The cover closes the front of a tool balancer's housing and carries the front end of its spindle. Depths are forward of the joint with the case; heights are above the spindle.

- Case: 180 mm rim, 170 mm mouth to centre in. Four M6 bolts on a 90 mm radius, 47.5° and 142.5° to each side of the top. Seen from the front, its lower right lug lies by the rope outlet and has a plumb outer flank, which the cover's lug follows.
- Spindle bush: 18 mm outside, 5 mm long, with a 24 mm flange seated at 4.2 mm. It carries 300 N.
- Spindle tip: a 7.3 mm pinion reaching 16 mm.
- Dial: 51 mm across, 5.5 mm thick, centred 18 mm high, its back at 12.5 mm. It meshes with the pinion, turns on an M5 shoulder screw with 7 mm of thread, and needs protection from knocks.
- Name plate: 112 mm disc with a 66 mm hole round the dial.
- A 137 mm drum turns behind, reaching 2.5 mm forward. The bush's flange, 3 mm thick, stands in the drum's 28 mm centre hole.
- Oil mist and dust; 20,000 a year.

Bearing seat, dial recess and bolt lugs all belong to one shell, and 20,000 a year pays for a die. I cast it in aluminium A380 with walls of about 3 mm, then drill and tap it, ream the seat of the pressed-in bush to 18 H7, and powder coat it with that seat and the thread masked.

A 2 mm spigot enters the case's mouth with 0.25 mm of gap all round, so the bolts need not locate the cover. The four lugs have 6.6 mm holes.

The dial sits in a 56 mm recess. The ring around it stands 18.5 mm forward, 0.5 mm beyond the dial, and takes the knocks. The face around it is flat for the name plate.

Behind the recess a 26 mm boss holds the bush. Its bore runs through into the recess, which lets the pinion reach the dial. The bush presses on 18 × 5 mm, so 300 N gives 3.3 MPa. A second boss gives the dial's screw its 7 mm of thread. Bosses and lugs taper 3° to leave the die.

The part in FreeCAD (millimetres):

```python
"""Cover. The origin is on the spindle's axis, in the joint with the case; forward is -Y and up is +Z."""

import math
import FreeCAD as App
import Part
from FreeCAD import Vector

RIM_R = 90
MOUTH_R = 85
WALL = 3
LUG_CLOCKS = (47.5, 142.5, -142.5, -47.5)
LUG_R = 98
LUG_W = 19
LUG_FACE_Y = -10
BOLT_R = 90
FACE_Y = -16
GAUGE_Z = 18
RING_D = 65
RING_Y = -18.5
RECESS_D = 56
RECESS_Y = -12.5
GAUGE_THREAD_L = 7
COVER_BUSH = (12, 18, 8)
COVER_BOSS_Y = -4.2


def clock(angle, r, y):
    return Vector(r * math.sin(math.radians(angle)), y, r * math.cos(math.radians(angle)))


def outline(corners):
    """A face from corners (u, v), or (u, v, radius) where they are rounded."""
    points = [Vector(c[0], c[1], 0) for c in corners]
    bends = []
    for i, p in enumerate(points):
        if len(corners[i]) < 3:
            bends.append((p,))
            continue
        radius = corners[i][2]
        a = (points[i - 1] - p).normalize()
        b = (points[(i + 1) % len(points)] - p).normalize()
        half = a.getAngle(b) / 2
        length = radius / math.tan(half)
        middle = (a + b).normalize() * (radius / math.sin(half) - radius)
        bends.append((p + a * length, p + middle, p + b * length))
    edges = []
    for i, bend in enumerate(bends):
        edges.append(Part.LineSegment(bends[i - 1][-1], bend[0]).toShape())
        if len(bend) == 3:
            edges.append(Part.Arc(*bend).toShape())
    return Part.Face(Part.Wire(edges))


def turned(corners):
    """A solid of revolution about Y from corners (r, y)."""
    return outline(corners).revolve(Vector(0, 0, 0), Vector(0, 1, 0), 360)


def drill(body, holes):
    """Cuts the holes of a table, with their drill points and plain threads."""
    cuts = []
    for hole in holes:
        r, depth = hole["d"] / 2, hole["depth"]
        mouth = [(hole["tap"] / 2, -1), (hole["tap"] / 2, hole["tap_depth"]), (r, hole["tap_depth"])] if "tap" in hole else [(r, -1)]
        cuts.append(turned([(0, -1), *mouth, (r, depth), (0, depth + 0.6 * r)]).translated(hole["at"]))
    return body.cut(cuts)


def lugs(end_y, draft):
    """The four lugs, from the joint face on; the one by the rope outlet has a plumb flank."""
    half, root = LUG_W / 2, 72
    height = -end_y

    def section(flare, inset):
        low, high = root + inset, LUG_R - inset

        def flank(spread, v):
            slope = spread / (LUG_R - root)
            return half + slope * (LUG_R - v) - inset * math.hypot(1, slope)

        return outline([(flank(3, low), low), (flank(3, high), high, 2.5 - inset),
                        (-flank(flare, high), high, 2.5 - inset), (-flank(flare, low), low)])

    bodies = []
    for angle in LUG_CLOCKS:
        flare = 22 if angle == LUG_CLOCKS[1] else 3
        foot = section(flare, 0)
        end = section(flare, height * math.tan(math.radians(draft))).translated(Vector(0, 0, height))
        lug = Part.makeLoft([foot.OuterWire, end.OuterWire], True, True)
        lug = lug.makeFillet(1.2, [e for e in lug.Edges if e.CenterOfMass.z > height - 0.1])
        # drawn upright, then turned to its clock position and laid towards the front
        lug = lug.rotated(Vector(0, 0, 0), Vector(0, 0, 1), -angle)
        bodies.append(lug.rotated(Vector(0, 0, 0), Vector(1, 0, 0), 90))
    return bodies


COVER_LUG_HOLES = [dict(at=clock(a, BOLT_R, LUG_FACE_Y), d=6.6, depth=11) for a in LUG_CLOCKS]
COVER_HOLES = [
    dict(at=Vector(0, RECESS_Y, GAUGE_Z), d=4.2, depth=11, tap=5, tap_depth=9),
    dict(at=Vector(0, RECESS_Y, 0), d=COVER_BUSH[1], depth=10),
]


def make_cover_room():
    """The hollow of the cover, with the bosses of gauge and bush"""
    room = turned([(0, 2), (82, 2), (81.5, -1.5), (77.5, -6.5, 2), (58.5, FACE_Y + WALL, 8), (0, FACE_Y + WALL)])
    for z, d, y in ((GAUGE_Z, RECESS_D + 6, RECESS_Y + WALL), (0, 26, COVER_BOSS_Y), (GAUGE_Z, 13, RECESS_Y + GAUGE_THREAD_L)):
        height = y - (FACE_Y + 1)
        boss = Part.makeCone(d / 2, d / 2 - height * math.tan(math.radians(3)), height,
                             Vector(0, FACE_Y + 1, z), Vector(0, 1, 0))
        room = room.cut(boss)
    return room.removeSplitter()


def make_cover_casting():
    spigot = MOUTH_R - 0.25
    body = turned([(0, 2), (spigot - 0.2, 2), (spigot, 0), (RIM_R, 0), (RIM_R - 0.2, -4, 2), (83.5, -4.5, 2),
                   (80, -9, 3), (59, FACE_Y, 10), (0, FACE_Y)])
    lug_bodies = lugs(LUG_FACE_Y, 3)
    cover = body.fuse(lug_bodies).removeSplitter()

    # the roots are the edges that lie on the skin of the body and of a lug
    body_skin = body.Shells[0]
    lug_skin = Part.makeCompound([shell for lug in lug_bodies for shell in lug.Shells])
    roots = []
    for e in cover.Edges:
        middle = e.valueAt((e.FirstParameter + e.LastParameter) / 2)
        if not LUG_FACE_Y + 0.01 <= middle.y <= -0.1:
            continue
        if middle.x >= 55 and middle.z <= 0:  # the plumb flank runs out flat
            continue
        point = Part.Vertex(middle)
        if body_skin.distToShape(point)[0] < 0.001 and lug_skin.distToShape(point)[0] < 0.001:
            roots.append(e)
    cover = cover.makeFillet(1.5, roots)

    gauge = Vector(0, 0, GAUGE_Z)
    ring = turned([(0, FACE_Y + 1), (RING_D / 2 + 0.1, FACE_Y + 1), (RING_D / 2 - 0.2, RING_Y, 1.5), (0, RING_Y)])
    recess = turned([(0, RECESS_Y), (RECESS_D / 2 - 0.2, RECESS_Y, 0.5), (RECESS_D / 2 + 0.3, RING_Y), (0, RING_Y)])
    cover = cover.fuse(ring.translated(gauge)).removeSplitter()
    cover = cover.cut(recess.translated(gauge))
    return cover.cut(make_cover_room()).removeSplitter()


cover = drill(make_cover_casting(), COVER_LUG_HOLES + COVER_HOLES)

result = cover.removeSplitter()
Part.show(result)
```
